In our drone motor the magnets spin outside the windings. This part carries them and closes their magnetic circuit. Heights are from the motor's mounting face.

- Magnets: 14 poles in a ring 20.46 mm outside and 1 mm thick, from 6.3 to 26.3 mm, bonded in. Gaps between them are 0.7 mm. Allow for 1 T at their faces.
- Bell above: a 20.55 mm spigot from 28.5 to 30.5 mm, then a 23 mm shoulder.
- Fixed base below: up to 4 mm high.
- Arm collar outside: a fixed 24.8 mm bore, from 15.5 to 18.5 mm high.

It turns at up to 9,200 rpm and passes 0.11 N·m to the bell. Dry air, 0 to 40 °C. Make 80,000 a year.

The ring must conduct flux, so it has to be magnetic steel. A free-cutting grade suits 80,000 turned pieces a year.

Its wall is what matters. A magnet covers about 3.7 mm of arc, and half its flux returns each way: 1.84 mm x 1 T / 1.25 mm = 1.5 T, below the saturation of low-carbon steel. The 1.25 mm wall over a 20.5 mm bore gives 23 mm outside, flush with the bell and 0.9 mm clear of the collar.

The ring runs from 6.2 to 30.5 mm. It covers the magnets fully and stays 2.2 mm above the base. The bell's spigot is 0.05 mm larger than the bore, so a press fit carries the torque, and a 0.2 mm chamfer starts it. Spin presses the magnets outward against the steel, not off their bond. A groove 0.7 mm wide and 0.25 mm deep runs round the outside at 20 mm; over that short length the wall is 1 mm and the same sum gives 1.8 T.

CAD program (OpenSCAD, mm):

```openscad
// Flux ring.

$fn = 96;

BELL_D = 23;
BELL_Z = 30.5;
RING_BORE = 20.5;
RING_Z = 6.2;
RING_GROOVE_Z = 20;
RING_GROOVE = [0.7, 0.25];

width = RING_GROOVE[0];
depth = RING_GROOVE[1];
r = BELL_D / 2;
bore = RING_BORE / 2;

module ring() {
    rotate_extrude()
        polygon([
            [bore, RING_Z],
            [r, RING_Z],
            [r, RING_GROOVE_Z],
            [r - depth, RING_GROOVE_Z],
            [r - depth, RING_GROOVE_Z + width],
            [r, RING_GROOVE_Z + width],
            [r, BELL_Z],
            [bore + 0.2, BELL_Z],
            [bore, BELL_Z - 0.2]
        ]);
}

ring();
```
